All connections of an RF generator sit on its front panel, and the mains plug enters from above.

Datum: x from the centre, y back from the upper front face, z up from the case's underside, mm.

- The side walls step 42 forward below z 121; M3 wall screws at y -17.5, z 82.
- Covers at z 2 and 150: five M4 each, 77.5 apart, at y -34.5 (bottom) and 7.5 (top).
- Mains inlet, upright at (90.5, -20), z 121: base 53 x 27, M4 pan screws on 68 x 28.
- Upper face, z 134: D-sub 15 at x -135, D-sub 9 at -53, network -24, two ports at -101 and -81, M6 earth at 182, three lamps.
- Lower face (x, z): RF jack (88.5, 25), its M3 screws on 24.7 x 24.7, cable guard's M4 screws 38.5 either side, its pin at (48, 43); breaker (172, 92.5), M3 screws on 38 x 42; 25 mm water bosses (±147.5, 54.5), M5 screws 23 either side.
- Cooling air leaves through the lower face; openings under 5.
- Seams contain 60 MHz.
- 400 yearly.

A plug that comes from above needs a level seat, so I bend one sheet into an upper face, a shelf and a lower face. One piece has no seam between the connectors. It is bare 1.5 mm 5052-H32, turret punched and folded on a press brake.

- The shelf is 42 mm deep. Between its bends 37.5 mm stays flat, enough for the inlet's screw heads, which span 28 + 8 = 36 mm.
- Flanges 16 mm wide at top and bottom hold clinch nuts for the covers, and an ear on each side holds one for the wall. The corners are notched where the walls' own flanges pass.
- Air leaves through 624 holes of 4 mm, 78 cm² in all. About 1.5 mm of metal, the sheet's thickness, stays between them.
- The water bosses pass through 26 mm holes with 0.5 mm all round, so they don't bear on the thin sheet.
- The guard's screws get clinch nuts, and its pin a 4.5 mm hole.

CAD program (CadQuery, mm):

```python
"""Connector panel."""

import cadquery as cq

CLEAR = {3: 3.4, 4: 4.5, 5: 5.5}
CLINCH = {3: 4.2, 4: 5.4}  # shank


def grid(xs, ys):
    return [(x, y) for x in xs for y in ys]


def moved(points, *origins):
    return [(x + a, y + b) for a, b in origins for x, y in points]


WIDTH, HEIGHT = 445, 152
STEP, SHELF_Z = 42, 121
T, COVER_T, FLANGE, RELIEF = 1.5, 2, 16, 3  # bend radius = thickness
SIDE, INNER, RIM_Z = WIDTH / 2, WIDTH / 2 - T, HEIGHT - COVER_T
END_FLANGE = WIDTH - 2 * FLANGE - 1  # length of the flanges between those of the walls
END_INSET = 7.5
ROW_X = [77.5 * k for k in range(-2, 3)]
FRONT_EAR = (-17.5, 82)
VENT_D = 4
VENT_PITCH = (5.7, 4.7)
EXHAUST = {(42, 8): [(-80, 93)], (24, 8): [(-38, 28)], (12, 4): grid((-172, 172), [19])}
INLET, INLET_BASE, INLET_HOLES = (90.5, -20), (53, 27), grid((-34, 34), (-14, 14))
STUD = (182, 135)
PORT_Z = 134.5
PORTS = {"valve": (-101, 12, 16), "baud": (-81, 14, 14), "network": (-24, 18, 16)}  # x, width, height
DSUB_Z = 133.85
DSUBS = {15: (-135, 33.3), 9: (-53, 25)}  # pins: x, distance between the jack posts; IEC 60807-3
JACK_POSTS = [(x + s * span / 2, DSUB_Z) for x, span in DSUBS.values() for s in (-1, 1)]
LAMPS = grid((-176, -168.5, -161), [133.6])  # power, RF on, fault
PLATE_Z = 58
PLATE_T = 20
BOTTOM = PLATE_Z - PLATE_T / 2
WATER_X = 147.5
BOSS_D = 25
BOSS_SCREW = 23
PASSES = 6
TUBE_R, TUBE_Z = WATER_X / (PASSES - 1), BOTTOM + 6.5
COUPLER_X = 3 * TUBE_R
JACK_PITCH = 24.7
JACK_SEAT = 16.2
JACK_HOLES = grid(*[(-JACK_PITCH / 2, JACK_PITCH / 2)] * 2)
LINE_Z = 23
JACK = (COUPLER_X, BOTTOM - LINE_Z)
HOOD_NUTS, HOOD_PIN = moved(grid((-38.5, 38.5), [0]), JACK), (48, BOTTOM - 5)  # for the guard on the tool's RF cable, whose pin presses a switch
BREAKER_AT = (172, 92.5)
BREAKER_POLE = 19
BREAKER_HOLES = grid((-BREAKER_POLE, BREAKER_POLE), (-21, 21))
ROCKER_HOLE = (19, 31)
BOSSES = grid((-WATER_X, WATER_X), [TUBE_Z])
BOSS_HOLES = moved(grid((-BOSS_SCREW, BOSS_SCREW), [0]), *BOSSES)


def block(x, y, z):
    """A box between two values on each axis."""
    middle = tuple(sum(span) / 2 for span in (x, y, z))
    return cq.Workplane("XY", origin=middle).box(*[abs(b - a) for a, b in (x, y, z)])


def web(y):
    """The plane of an upright web's front, with x across and z up."""
    return cq.Workplane("XZ", origin=(0, y, 0))


def holes(plane, points, d, depth=-T):
    return plane.pushPoints(points).circle(d / 2).extrude(depth)


def folded(plane, corners, width, t=T):
    """A strip with square bends along the corners of its middle line, half its width to each side of the plane."""
    outline = plane
    for run in (corners, corners[::-1]):  # the left side out, then the other side back
        points = [cq.Vector(*c) for c in run]
        ways = [(b - a).normalized() for a, b in zip(points, points[1:])]
        lefts = [cq.Vector(-u.y, u.x) for u in ways]
        start = points[0] + lefts[0] * (t / 2)
        if run is corners:
            outline = outline.moveTo(start.x, start.y)
        else:
            outline = outline.lineTo(start.x, start.y)
        for p, u, v, m, n in zip(points[1:], ways, ways[1:], lefts, lefts[1:]):
            radius = t if m.dot(v) > 0 else 2 * t
            corner = p + (m + n) * (t / 2)
            a, b = corner - u * radius, corner + v * radius
            outline = outline.lineTo(a.x, a.y).tangentArcPoint((b.x, b.y), relative=False)
        end = points[-1] + lefts[-1] * (t / 2)
        outline = outline.lineTo(end.x, end.y)
    return outline.close().extrude(width / 2, both=True)


def vents(count, middle):
    """A field of staggered holes."""
    (across, high), (dx, dz) = count, VENT_PITCH
    field = [(dx * (i + j % 2 / 2 - across / 2 + 0.25), dz * (j + 0.5 - high / 2)) for j in range(high) for i in range(across)]
    return holes(web(-STEP), moved(field, middle), VENT_D)


def d_shape(x, width, height):
    """The outline of a D-sub shell, drawn through the web."""
    outline = cq.Sketch().trapezoid(width, height, 80, angle=180).vertices().fillet(0.3 * height)
    return cq.Workplane("XZ", origin=(x, 0, DSUB_Z)).placeSketch(outline).extrude(-T)


def side_ears(y, reach, z, height):
    x = INNER - T / 2
    return folded(cq.Workplane("XY", origin=(0, 0, z)), [(-x, reach), (-x, y), (x, y), (x, reach)], height)


def notch_panel(panel, front, top_front, ear_z, ear_h):
    """Frees the panel's corners for the walls' flanges and its sides for the ears, with bend reliefs."""
    for s in (-1, 1):
        end = s * END_FLANGE / 2
        for y, z, down in ((top_front, RIM_Z, -1), (front, COVER_T, 1)):
            rise = (z, z + down * (2 * T + 1))
            panel = panel.cut(block((end, s * SIDE), (y, y + FLANGE), rise))
            panel = panel.union(block((end + s * RELIEF, s * SIDE), (y, y + T), rise))
        edge, through = s * (INNER - 2 * T - 1), (front, front + T)
        panel = panel.cut(block((edge, s * SIDE), through, (ear_z - ear_h / 2 - RELIEF, ear_z + ear_h / 2 + RELIEF)))
    return panel


riser, face, top, shelf, low = T / 2, T / 2 - STEP, RIM_Z - T / 2, SHELF_Z - T / 2, COVER_T + T / 2
panel = folded(
    cq.Workplane("YZ"),
    [(FLANGE, top), (riser, top), (riser, shelf), (face, shelf), (face, low), (FLANGE - STEP, low)],
    WIDTH,
)
panel = notch_panel(panel, -STEP, 0, FRONT_EAR[1], 20)
panel = panel.union(side_ears(face, FRONT_EAR[0] + 7.5, FRONT_EAR[1], 20))

# shelf
panel = panel.cut(
    cq.Workplane("XY", origin=(*INLET, SHELF_Z)).rect(INLET_BASE[0] + 0.5, INLET_BASE[1] + 0.5).extrude(-T)
).cut(holes(cq.Workplane("XY", origin=(0, 0, SHELF_Z)), moved(INLET_HOLES, INLET), CLEAR[4]))

# upper web
for x, w, h in PORTS.values():
    panel = panel.cut(web(0).center(x, PORT_Z).rect(w, h).extrude(-T))
for x, span in DSUBS.values():
    panel = panel.cut(d_shape(x, span - 5, 10))
panel = (
    panel.cut(holes(web(0), [STUD], 6))
    .cut(holes(web(0), JACK_POSTS, 3.1))
    .cut(holes(web(0), LAMPS, CLEAR[4]))
)

# lower web
panel = (
    panel.cut(holes(web(-STEP), [HOOD_PIN], CLEAR[4]))
    .cut(web(-STEP).center(*BREAKER_AT).rect(*ROCKER_HOLE).extrude(-T))
    .cut(holes(web(-STEP), moved(BREAKER_HOLES, BREAKER_AT), CLEAR[3]))
    .cut(holes(web(-STEP), [JACK], JACK_SEAT + 0.4))
    .cut(holes(web(-STEP), moved(JACK_HOLES, JACK), CLEAR[3]))
    .cut(holes(web(-STEP), BOSSES, BOSS_D + 1))
    .cut(holes(web(-STEP), BOSS_HOLES, CLEAR[5]))
)

# clinch nuts in the ears, the flanges and the lower web
panel = (
    panel.cut(cq.Workplane("YZ").pushPoints([FRONT_EAR]).circle(CLINCH[3] / 2).extrude(INNER, both=True))
    .cut(holes(cq.Workplane("XY", origin=(0, 0, RIM_Z)), grid(ROW_X, [END_INSET]), CLINCH[4]))
    .cut(holes(cq.Workplane("XY", origin=(0, 0, COVER_T)), grid(ROW_X, [END_INSET - STEP]), CLINCH[4], T))
    .cut(holes(web(-STEP), HOOD_NUTS, CLINCH[4]))
)

for count, middles in EXHAUST.items():
    for middle in middles:
        panel = panel.cut(vents(count, middle))

result = panel
```
